The forearm of a robot starts in a hollow corner piece, open on its outer side so that hands can reach the wiring. Design the cover for that opening.

From the centre of the opening's flat face, with x along its long axis toward the forearm, the outline is |x/80.6|^1.97 + |y/58.4|^1.97 = 1. The corner piece has M3 threads at (−68, 0) and (72, 0). On each stands a steel sleeve, 4.5 mm across and 4.5 mm high, which takes the screw's force. A foam seal holds the cover 1 mm off the face.

People work beside the arm and may knock against the cover, so it should meet them with broad surfaces and no protruding screw heads. It must give the wiring ample room. Expect coolant mist. We build 500 a year.

The cover should be light, tough and broad where it meets a person. I mould it in polycarbonate with a general wall of 2.5 mm; PC takes knocks well. Its resistance to the shop's coolant still has to be tested.

From the rim the sides rise to a flat round top, 84 mm across, with a bevel round it. The top leans 27° from the opening's face, and its centre stands 45 mm above the rim, which leaves the wiring a deep hollow. A strip 27 mm wide and 1.5 mm proud runs over the middle.

The two screws sit at the bottom of wells 6.1 mm wide, so no head protrudes. Each well's floor is 3.5 mm thick, which with the 1 mm gap equals the sleeve's height: the steel carries the clamping force, not the plastic. A 2.5 mm rib ties each well to the wall. Wells and bosses have draft along the mould's opening, square to the rim. The screws go in dry, as thread locker can crack PC.

The model, in FreeCAD:

```python
"""Elbow cap. The origin lies in the plane of its rim, 1 mm out from the centre of the opening's face; x runs toward the forearm, z outward."""

import math
import FreeCAD as App
import Part
from FreeCAD import Vector

GASKET_SQUEEZED = 1
CAP_TILT = 18
CAP_DRAFT = 1.5
HEAD = {2: 3.8, 2.5: 4.5, 3: 5.5, 4: 7, 5: 8.5, 6: 10, 8: 13}  # ISO 4762


class LARGE:
    """Axes 1 to 3."""
    d = 118
    cap_d, cap_wall = 84, 2.5
    cap_screw = 3
    sleeve = (3.2, 4.5, 4.5)  # takes the cap screw's force off the plastic


class ELBOW(LARGE):
    """The forearm's empty elbow piece and its cap."""
    slant, cap_top, cap_holes = 4, (-15, 54), ((-68, 0), (72, 0))
    strip, strip_h, bevel = 27, 1.5, (8, 3.5)


def polar(r, angle, z=0):
    return Vector(r * math.cos(math.radians(angle)), r * math.sin(math.radians(angle)), z)


def turned(points):
    """A solid of revolution from a half section of (radius, height) corners."""
    corners = [Vector(r, 0, z) for r, z in points]
    return Part.Face(Part.makePolygon(corners + corners[:1])).revolve(Vector(0, 0, 0), Vector(0, 0, 1), 360)


def slant_plane(s, lift=0):
    """The face that carries the cap."""
    face = App.Placement(Vector(-s.slant / 2, 0, s.slant / 2), App.Rotation(Vector(0, 1, 0), -45))
    return face * App.Placement(Vector(0, 0, lift), App.Rotation())


def rim_points(s, inset, ends, count=24):
    """The outline of the slanted face: an ellipse, a little pointed because the face lies beyond the axes' crossing."""
    long, wide, power = (s.d - s.slant) / math.sqrt(2), s.d / 2 - 0.2 - s.slant / 9, 2 - 0.8 * s.slant / s.d
    front, back = ends
    bent = lambda v: math.copysign(abs(v) ** (2 / power), v)
    turns = [2 * math.pi * k / count for k in range(count)]
    return [Vector((front - back) / 2 + (long - (front + back) / 2) * bent(math.cos(t)), (wide - inset) * bent(math.sin(t)), 0) for t in turns]


def spline(points, start, end):
    """A cubic spline through the points at even parameters, with the full end derivatives start and end."""
    last = len(points) - 1
    first_pole, last_pole = points[0] + start / 3, points[-1] - end / 3
    inner = [Vector(p) for p in points[1:-1]]
    inner[0] = inner[0] - first_pole / 4
    inner[-1] = inner[-1] - last_pole / 4
    diagonal = [7 / 12] + [2 / 3] * (len(inner) - 2) + [7 / 12]
    for k in range(1, len(inner)):
        part = 1 / 6 / diagonal[k - 1]
        diagonal[k] -= part / 6
        inner[k] = inner[k] - inner[k - 1] * part
    inner[-1] = inner[-1] / diagonal[-1]
    for k in range(len(inner) - 2, -1, -1):
        inner[k] = (inner[k] - inner[k + 1] / 6) / diagonal[k]
    curve = Part.BSplineCurve()
    curve.buildFromPolesMultsKnots(
        [points[0], first_pole] + inner + [last_pole, points[-1]],
        [4] + [1] * (last - 1) + [4],
        [float(k) for k in range(last + 1)],
        False,
        3,
    )
    return curve.toShape()


def loop(points):
    """A smooth closed outline, in two halves that meet on y = 0."""
    n, halves = len(points) // 2, []
    for half in (points[: n + 1], points[n:] + points[:1]):
        halves.append(spline(half, Vector(0, half[1].y, 0), Vector(0, -half[-2].y, 0)))
    return halves


def lugs(s, width, reach):
    """Each cap screw's lug as a drafted slot from the screw out into the wall."""
    r, high, z = width / 2, s.d / 2, Vector(0, 0, 1)
    top_r = r + high * math.tan(math.radians(CAP_DRAFT))
    section = [Vector(0, -r, -1), Vector(0, r, -1), Vector(0, top_r, high - 1), Vector(0, -top_r, high - 1)]
    middle = Part.Face(Part.makePolygon(section + section[:1])).extrude(Vector(reach, 0, 0))
    end = Part.makeCone(r, top_r, high, Vector(0, 0, -1), z, 180)
    near = end.rotated(Vector(0, 0, 0), z, 90)
    far = end.rotated(Vector(0, 0, 0), z, -90).translated(Vector(reach, 0, 0))
    lug = middle.multiFuse([near, far]).removeSplitter()
    return [
        lug.rotated(Vector(0, 0, 0), z, math.degrees(math.atan2(y, x / 2))).translated(Vector(x, y, 0))
        for x, y in s.cap_holes
    ]


def cap_top_plane(s, lift=0):
    face = slant_plane(s, GASKET_SQUEEZED)
    top = App.Placement(Vector(s.cap_top[0], 0, s.cap_top[1]), App.Rotation(Vector(0, 1, 0), -CAP_TILT))
    return face.inverse() * top * App.Placement(Vector(0, 0, lift), App.Rotation())


def ruled(low, high):
    return [Part.makeRuledSurface(a, b) for a, b in zip(low, high)]


def cap_form(s, wall=0):
    """The cap's outside, or the face that lies a wall inside it."""
    rim, top = rim_points(s, 1.1 * wall, (1.3 * wall, 1.1 * wall)), cap_top_plane(s, -wall)
    angles = [360 * k / len(rim) for k in range(len(rim))]
    foot = loop(rim)
    brow = loop([top.multVec(polar(s.cap_d / 2 + s.bevel[0] - wall, a, 0.15 * wall - s.bevel[1])) for a in angles])
    disc = loop([top.multVec(polar(s.cap_d / 2 - 0.7 * wall, a)) for a in angles])
    skin = Part.makeCompound([Part.Face(Part.Wire(foot)), *ruled(foot, brow), *ruled(brow, disc), Part.Face(Part.Wire(disc))])
    skin.sewShape()
    solid = Part.Solid(skin.Shells[0])
    if solid.Volume < 0:
        solid.reverse()
    return solid


def cap_floor(s):
    return s.sleeve[2] - GASKET_SQUEEZED


def sleeve_hole(s):
    return s.sleeve[1] + 0.2


def cap_wells(s):
    """The wells in which the screws sit."""
    r, floor, high = HEAD[s.cap_screw] / 2 + 0.3, cap_floor(s), s.d
    well = turned([(0, -1), (sleeve_hole(s) / 2, -1), (sleeve_hole(s) / 2, floor), (r, floor), (r + high * math.tan(math.radians(0.6)), high), (0, high)])
    return [well.translated(Vector(x, y, 0)) for x, y in s.cap_holes]


def cap_room(s):
    room = cap_form(s, s.cap_wall)
    boss = HEAD[s.cap_screw] + 3.8
    for width, reach in ((boss, 0.5), (s.cap_wall, 16)):
        for lug in lugs(s, width, reach):
            room = room.cut(lug)
    return room


def cap_outside(s):
    box = Part.makeBox(2 * s.d, s.strip, 2 * s.d, Vector(-s.d, -s.strip / 2, -s.d))
    strip = cap_form(s, -s.strip_h).common(box)
    outside = strip.fuse(cap_form(s)).removeSplitter()
    for well in cap_wells(s):
        outside = outside.cut(well)
    return outside


s = ELBOW

result = cap_outside(s).cut(cap_room(s))
Part.show(result)
```
